Surrounds the suction fan of a window robot and carries its motor. Datum: fan axis, z = 0 on the duct cover it stands on.

- Impeller: 70 mm across, top at z = 10.1, up to 25,000 rpm.
- Motor above: 36 mm across, front face at z = 15.5, boss 13 mm across and 2 high, two M3 threads at y = ±12.5.
- Air: 4.4 l/s leaves the impeller's rim and must rise round the motor to cool it.
- Duct cover: a ring of 37.8 mm radius, 1.2 high, centres the housing.
- Chassis bosses, 5.8 mm across, for 2.9 mm tapping screws: (±42, ±18), tops at z = 1.3.
- Gear cases begin 43.9 mm from the axis along y.
- Hold passing lines: 3 mm tubes at y = ±32.5, z = 21.5; pairs of leads, one above the other from z = 23.6 up, of 1.8, 1.3 and 1.1 mm at x = -31.5, -34.3 and -36.8, and of 1.3 and 1.1 mm at x = 31.3 and 33.9.
- 50,000 a year.

One ABS moulding, parted at its foot, does the work of bowl, motor mount and cable holder.

The bowl is 80 mm across with 2 mm walls, which leaves 3 mm round the impeller's rim. Air turns there and comes back over the impeller between six vanes, whose edges clear it by 1 mm. It rises through six windows between radii of 21 and 27.5 mm, just outside the motor. Their 830 mm² or so pass 4.4 l/s at about 5 m/s. A collar up to z = 28 keeps that air along the can.

The roof has a 13.1 mm hole for the motor's boss and two screw holes; 4 mm spokes join this middle to the bowl. Four lugs drop over the chassis bosses. Fins with open slots, 0.08 mm tighter than what they grip, take the leads and tubes.

The model, in build123d:

```python
"""Fan housing. Air leaves the impeller's rim, returns between the vanes and rises round the motor inside the collar.
Heights here count from the window pane: the duct cover's top, z = 0 in the brief, lies at z = 29 (DECK)."""

import math
from build123d import *

WALL = 2
DRAFT, RIB_DRAFT = 1, 0.6
RIB = 1.4
CLEAR = 3.2
BOSS = 5.8
COVER_Z, COVER_T = 27.4, 1.6  # the duct cover, which is also the floor of both gear cases
DECK = COVER_Z + COVER_T
FAN_LUGS, FAN_LUG_Z, FAN_LUG_D = [(42, 18), (-42, 18)], (30.4, 32.2), 9.2  # their bosses rise through the duct cover and locate it; each has a twin
FAN_R, FAN_TOP, FAN_EDGE = 40, 44.5, 5
BLADE_Z = (31.9, 37.6)
IMPELLER_T = 1.5
FAN_BOSS = 13
FAN_SCREW_X = 12.5
OUTLET_R, OUTLETS, COLLAR_TOP = (21, 27.5), 6, 57
SUPPLY_WIRE, WIRE, THIN_WIRE, TUBE = 1.8, 1.3, 1.1, 3
COMB_X, COMB_Z, TUBE_Y, TUBE_Z = (31.5, 34.3, 36.8), 52.6, 32.5, 50.5  # slots on the fan housing, into which the leads and the long tubes are pressed


def rod(start, way, d, length):
    return Solid.make_cylinder(d / 2, length, Plane(start, z_dir=way))


def pin(at, d, z0, z1):
    return rod((at[0], at[1], min(z0, z1)), (0, 0, 1), d, abs(z1 - z0))


def rib(a, b, tip, root, t=RIB, draft=RIB_DRAFT):
    """A drafted rib from a to b, t thick at its tip."""
    grow = 2 * abs(root - tip) * math.tan(math.radians(draft))
    run, middle = Vector(b[0] - a[0], b[1] - a[1]), ((a[0] + b[0]) / 2, (a[1] + b[1]) / 2)
    return Solid.make_loft([Wire.make_rect(run.length + more, t + more, Plane((*middle, z), x_dir=run, z_dir=(0, 0, 1))) for z, more in ((tip, 0), (root, grow))], True)


def turned(*points, at=(0, 0)):
    """A section of (r, z) corners, revolved about an upright axis."""
    section = Face(Wire.make_polygon([(r, 0, z) for r, z in points]))
    return Solid.revolve(section, 360, Axis.Z).translate((at[0], at[1], 0))


def sector(radii, count, web):
    """Windows between two radii, parted by straight spokes."""
    with BuildSketch(mode=Mode.PRIVATE) as windows:
        Circle(radii[1])
        Circle(radii[0], mode=Mode.SUBTRACT)
        with PolarLocations(0, count):
            Rectangle(radii[1] + 1, web, align=(Align.MIN, Align.CENTER), mode=Mode.SUBTRACT)
        fillet(windows.vertices(), 1)
    return windows.sketch


def polar(r, angle, centre=(0, 0)):
    return centre[0] + r * math.cos(math.radians(angle)), centre[1] + r * math.sin(math.radians(angle))


def twins(points):
    return [*points, *((-p[0], -p[1], *p[2:]) for p in points)]


def comb(at, turn, root, seat, slots):
    """A fin with open slots, each (place along it, diameter of what it grips); it takes two leads a slot."""
    top, ends = seat + COLLAR_TOP - COMB_Z, [(x + side * (d / 2 + 1.3), 0) for side, (x, d) in ((-1, slots[0]), (1, slots[-1]))]
    fin = rib(*ends, top, root) - [rib((x, -RIB), (x, RIB), seat, top + 1, d - 0.08) for x, d in slots]
    return fin.moved(Location((*at, 0), turn))


def fan_bowl(inset=0):
    with BuildPart(mode=Mode.PRIVATE) as bowl:
        with BuildSketch(Plane.XY.offset(DECK)):
            Circle(FAN_R - inset)
        extrude(amount=FAN_TOP - inset - DECK, taper=DRAFT)
        fillet(bowl.edges().group_by(Axis.Z)[-1], FAN_EDGE - inset)
    return bowl.part


ceiling, root = FAN_TOP - WALL, FAN_TOP - FAN_EDGE + 1
with BuildPart() as housing:
    add(fan_bowl())
    with BuildSketch(Plane.XY.offset(DECK)):
        for x, y in twins(FAN_LUGS):
            with Locations((0.94 * x, 0.94 * y)):
                SlotCenterToCenter(0.12 * math.hypot(x, y), FAN_LUG_D, rotation=math.degrees(math.atan2(y, x)))
    extrude(amount=FAN_LUG_Z[1] - DECK, taper=DRAFT)
    add([comb((0, 0), 180, root, COMB_Z, list(zip(COMB_X, (SUPPLY_WIRE, WIRE, THIN_WIRE)))), comb((0, 0), 0, root, COMB_Z, [(COMB_X[0] - 0.2, WIRE), (COMB_X[1] - 0.4, THIN_WIRE)]),
         *(comb((0, 0), turn, root, TUBE_Z - TUBE / 2, [(TUBE_Y, TUBE)]) for turn in (90, 270))])
    add(fan_bowl(WALL), mode=Mode.SUBTRACT)
    add([rib(polar(17, a), polar(FAN_R - 2.4, a), BLADE_Z[1] + IMPELLER_T + 1, ceiling + 0.1) for a in range(0, 360, 360 // OUTLETS)])
    add(turned((OUTLET_R[1] + 0.5, FAN_TOP - 0.5), (OUTLET_R[1] + 2.7, FAN_TOP - 0.5), (OUTLET_R[1] + 2.5, COLLAR_TOP), (OUTLET_R[1] + 1, COLLAR_TOP)))
    with BuildSketch(Plane.XY.offset(ceiling)):
        add(sector(OUTLET_R, OUTLETS, 4))
    extrude(amount=WALL, mode=Mode.SUBTRACT)
    add([pin((0, 0), FAN_BOSS + 0.1, ceiling, FAN_TOP), *(pin((0, y), CLEAR, ceiling, FAN_TOP) for y in (-FAN_SCREW_X, FAN_SCREW_X))], mode=Mode.SUBTRACT)
    add([pin(p, d, DECK, z) for p in twins(FAN_LUGS) for d, z in zip((BOSS + 0.4, CLEAR), FAN_LUG_Z)], mode=Mode.SUBTRACT)

result = housing.part
```
